The user lifts and presses this sleeve to work a 10 mL piston pump, and reads the dose on it. Heights are from its foot.

- Guide: fixed tube, 20.4 mm diameter, through the foot. A fixed collar, 25.4 diameter, passes inside between heights 20 and 91.
- Toothed bar: stands on the floor at 2, up to 90. Dovetail flanks at 25°; back 9.0 wide at 14.7 off the axis, growing to 11.6 wide at 15.5; the lowest 4 mm are 9.3 wide, to wedge in place. Its barb needs an edge at 78.
- Dose stop: neck 4.4 wide, 12 high, centred from 12.2 (10 mL) to 69 (1 mL). Its pointer has a foot 8 wide, running 16.8 off the axis.
- Scale: 6.314 mm per mL, marks every 0.2 mL.
- Piston seat: M38 x 1.5, 8 long from 105; 42.5 outside.
- Pull or push: 40 N.
- Acid vapour, ethanol, gloves.
- 3,000 a year.

A long hollow handle with a scale is a moulding; I use polypropylene for the vapour. A long core from the top forms the room and the dovetail, so both widen upward with its draft. The room starts at 28.8 mm diameter, which clears the collar.

The foot is a 2 mm floor with a 20.8 mm hole, the lower guide on the tube. The bar stands on this floor and passes the stop's load to it.

The front slot is 4.6 mm wide and runs from 5 to 78, enough for the stop's neck at both ends of the scale. Its upper end is the edge for the bar's barb. Outside it lies a track 8.3 mm wide for the pointer, with at least 1.4 mm of wall left between the track and the bar. The bar's groove is wider than the track, and its corners leave less wall to the outside: 1.1 mm at 78 and 0.9 mm at 91, the thinnest place in the body.

The body is 35 mm in diameter with a flat on each side of the slot. The left one carries 46 ticks, longer at each millilitre. They are cut 0.4 mm deep along the mould's opening direction, so they release without slides. With ticks alone, a dose could only be read by counting marks down from 1 mL at the top, and a miscount would set it a whole millilitre wrong. So the figures 1 to 10 stand beside the long ticks, 3 mm high and cut in the same way. They are built of straight strokes 0.5 mm wide, and the widest, the 10, takes 3.2 mm of the 5 mm left on the flat. The top flares to meet the piston seat.

The part in FreeCAD (millimetres):

```python
"""Sleeve."""

from math import cos, pi, radians, sin, tan

import FreeCAD as App
import Part
from FreeCAD import Vector

WALL = 2
BORE = 14.2
PER_ML = 1000 / (pi * BORE**2 / 4)
STEP = 0.2 * PER_ML
TICKS = 46
JACKET_D = 20.4
SLEEVE_D = 35
FLARE_Z = 91.5
SLEEVE_H = 105
FLAT_ANGLES = (30, 72)
SLOT_W, SLOT_FROM, SLOT_TO, TRACK_W, TRACK_Y, ONE_ML_Z = 4.6, 5, 78, 8.3, 16.8, 69
TOP_D = 42.5
TOP_M = 38
TOP_THREAD = 8
ROOM_R = 14.4
CORE_SLOPE = 0.009
BAR_BACK = 14.7
BAR_HALF = 4.6


def sleeve_section(r, z, flats=True):
    """A circle with a flat on each side of the slot, which faces -Y."""
    near, far = FLAT_ANGLES
    at = lambda a: Vector(r * sin(radians(a)), -r * cos(radians(a)), z)
    sides = [(-near, near), (near, far), (far, 360 - far), (-far, -near)]
    edges = []
    for i, (a, b) in enumerate(sides):
        if flats and i % 2:
            edges.append(Part.LineSegment(at(a), at(b)).toShape())
        else:
            edges.append(Part.Arc(at(a), at((a + b) / 2), at(b)).toShape())
    return Part.Wire(edges)


def dovetail(z):
    # The groove for the toothed bar; it widens upward with the core's draft
    grown = CORE_SLOPE * (z - WALL)
    back, half, front = BAR_BACK + grown, BAR_HALF + 1.6 * grown, 12
    mouth = half - (back - front) * tan(radians(25))
    points = [(-half, -back), (half, -back), (mouth, -front), (-mouth, -front), (-half, -back)]
    return Part.makePolygon([Vector(x, y, z) for x, y in points])


def sleeve_room():
    r, mouth = ROOM_R + CORE_SLOPE * (FLARE_Z - WALL), TOP_M / 2 - 2.1
    room = Part.makeLoft([sleeve_section(ROOM_R, WALL), sleeve_section(r, FLARE_Z),
                          sleeve_section(mouth, SLEEVE_H - 5, False),
                          sleeve_section(mouth + 0.15, SLEEVE_H + TOP_THREAD, False)], True, True)
    groove = Part.makeLoft([dovetail(WALL), dovetail(SLEEVE_H - 5)], True, True)
    return room.fuse(groove).removeSplitter()


def scale_cut(start, end, low, high):
    """A bar cut into the left flat along Y; start and end count from the flat's edge at the slot."""
    r, (near, far) = SLEEVE_D / 2, FLAT_ANGLES
    edge = Vector(-r * sin(radians(near)), -r * cos(radians(near)), 0)
    way = App.Rotation(Vector(0, 0, 1), -(near + far) / 2).multVec(Vector(-1, 0, 0))
    a, b = edge + way * start, edge + way * end
    points = [a + Vector(0, 0.4, low), b + Vector(0, 0.4, low), b + Vector(0, -1, low), a + Vector(0, -1, low)]
    return Part.Face(Part.makePolygon(points + points[:1])).extrude(Vector(0, 0, high - low))


def scale_ticks():
    """A tick for each 0.2 mL on the left flat, and a long one for each millilitre."""
    ticks = []
    for i in range(TICKS):
        z = ONE_ML_Z - i * STEP
        ticks.append(scale_cut(0.8, 7.5 if i % 5 == 0 else 4.8, z - 0.25, z + 0.25))
    return Part.makeCompound(ticks)


# The strokes of a figure 2 wide and 3 high, as (start, end, low, high) from the middle of its right side
STROKES = {"a": (0, 2, 1, 1.5), "b": (0, 0.5, -0.25, 1.5), "c": (0, 0.5, -1.5, 0.25), "d": (0, 2, -1.5, -1),
           "e": (1.5, 2, -1.5, 0.25), "f": (1.5, 2, -0.25, 1.5), "g": (0, 2, -0.25, 0.25)}
FIGURES = "abcdef", "bc", "abdeg", "abcdg", "bcfg", "acdfg", "acdefg", "abc", "abcdefg", "abcdfg"  # 0 to 9


def scale_figures():
    """The figures 1 to 10 beside the long ticks."""
    figures = []
    for ml in range(1, 11):
        z = ONE_ML_Z - (ml - 1) * PER_ML
        for i, digit in enumerate(reversed(str(ml))):  # from the tick outward
            x = 8.3 + 2.7 * i
            bars = []
            for stroke in FIGURES[int(digit)]:
                start, end, low, high = STROKES[stroke]
                bars.append(scale_cut(x + start, x + end, z + low, z + high))
            figures.append(bars[0].multiFuse(bars[1:]).removeSplitter())
    return Part.makeCompound(figures)


r = SLEEVE_D / 2
rim_r, rim_z = TOP_D / 2 - 0.2, SLEEVE_H - 1.2
body = Part.makeLoft([sleeve_section(r + 0.4, 0), sleeve_section(r, SLOT_FROM), sleeve_section(r, FLARE_Z),
                      sleeve_section(rim_r, rim_z, False)], True, True)
rim = Part.makeCylinder(rim_r, SLEEVE_H - rim_z, Vector(0, 0, rim_z))
top = Part.makeCylinder(TOP_M / 2, TOP_THREAD, Vector(0, 0, SLEEVE_H))
body = body.fuse(rim).fuse(top).removeSplitter()

body = body.cut(sleeve_room())
body = body.cut(scale_ticks())
body = body.cut(scale_figures())
body = body.cut(Part.makeCylinder((JACKET_D + 0.4) / 2, WALL))
for width, y in ((TRACK_W, TRACK_Y), (SLOT_W, 12)):
    length = SLOT_TO - SLOT_FROM + (width - SLOT_W) / 8
    slot = Part.makeBox(width, r, length, Vector(-width / 2, -y - r, (SLOT_FROM + SLOT_TO - length) / 2))
    slot = slot.makeFillet(0.5, [e for e in slot.Edges if e.BoundBox.YLength > 1])
    body = body.cut(slot)

result = body
Part.show(result)
```
